Conveyor drums for 400 mm belts turn with their shafts. One shaft should serve driven and idle drums alike.

Distances from the drum's middle, in mm:
- Bearings: self-aligning, bore 17, 16 wide, centred at 233 on both sides. Their holders' floors lie 241.5 out.
- Drum: carried by two 8 mm steel discs welded to the shaft between 180 and 188; their bores are cut to suit it.
- Sprocket: bore 20, hub from 195.1 to 220.1 on one side, key 6 × 6 × 20 centred at 207.5.
- Loads at the rated 26 N m: the belt's strands pull the drum with 1,900 N in all; the chain pulls with 1,060 N at 216.5.
- The loads stand still while the shaft turns, so every section is bent to and fro.
- 80 a year.

Welds on a turning shaft are its weak point. At the outer weld the bending moment is about 59 N m. On a 20 mm shaft that would be ±75 MPa in every turn, too much for a weld. A core of 30 mm diameter brings it to ±22 MPa. The core is 388 mm long and ends just before the sprocket's hub, with a 1 mm root fillet that fits in the gap.

Outside the core the shaft is 20 mm for the sprocket, then 17 mm for the bearings, against a shoulder at 225 mm. The seats are 0.01 mm over size, because the inner rings turn with the shaft under a standing load and would creep if loose. The ends stop at 241 mm, clear of the holders.

The weakest section is the keyway's inner end: about 50 N m, or 78 MPa. S235 bears that and welds well. The shaft is turned at both ends, the keyway milled, and the finished drum zinc plated, with the shaft masked from the core's ends outward. Zinc 8 µm thick would add 0.016 mm to the diameter: the seats would be 0.026 mm over size and pinch the bearings, and the sprocket might not go on. The bare ends are oiled.

The model, in CadQuery:

```python
"""Drum shaft."""

import cadquery as cq

KEYWAY = {20: (6, 3.5, 20), 25: (8, 4, 25)}  # DIN 6885 A by shaft: width, depth, length
RAIL_T = 3
LOOP_W = 505
DRUM_L = 404
SHAFT_D, JOURNAL_D = 20, 17
DRUM_CORE_D, SHOULDER_SUNK, SHOULDER_R = 30, 8, 1  # the discs are welded on a thick core, where the stress range stays under 47 MPa
BEARING_W = 16
CUP_FLOOR = 8
BEARING_FLOAT = 0.5
BEARING_IN = RAIL_T + CUP_FLOOR + BEARING_FLOAT + BEARING_W / 2  # from a rail's outer face
CHAIN_IN = 36
KEY_IN = 9  # from the teeth to the middle of the key


def keyway(z, shaft_d):
    """A DIN 6885 A keyway on the +X side of a shaft along Z."""
    width, depth, length = KEYWAY[shaft_d]
    floor = cq.Plane(origin=(shaft_d / 2 - depth, 0, z), xDir=(0, 0, 1), normal=(1, 0, 0))
    return cq.Workplane(floor).slot2D(length, width).extrude(5)


def journal(middle, way):
    """Outline of a shaft's end from the shoulder outward: an m5 seat for a 2203 bearing."""
    r, shoulder, end = (JOURNAL_D + 0.01) / 2, middle - way * BEARING_W / 2, middle + way * BEARING_W / 2
    return [(SHAFT_D / 2, shoulder), (r, shoulder), (r, end - way), (r - 1, end), (0, end)]


DRUM_BEARING = LOOP_W / 2 - BEARING_IN
DRUM_KEY = LOOP_W / 2 - CHAIN_IN - KEY_IN
DRUM_SHOULDER = DRUM_L / 2 - SHOULDER_SUNK


def is_shoulder_root(edge):
    """Whether a circle is where the shaft's thin ends leave its core."""
    return abs(2 * edge.radius() - SHAFT_D) < 0.01 and abs(abs(edge.Center().z) - DRUM_SHOULDER) < 0.01


shaft = (
    cq.Workplane("XZ")
    .polyline(journal(-DRUM_BEARING, -1)[::-1] + journal(DRUM_BEARING, 1))
    .close()
    .revolve(360, (0, 0), (0, 1))
    .union(cq.Workplane("XY").cylinder(2 * DRUM_SHOULDER, DRUM_CORE_D / 2))
    .edges("%CIRCLE")
    .filter(is_shoulder_root)
    .fillet(SHOULDER_R)
    .cut(keyway(DRUM_KEY, SHAFT_D))
)

result = shaft
```
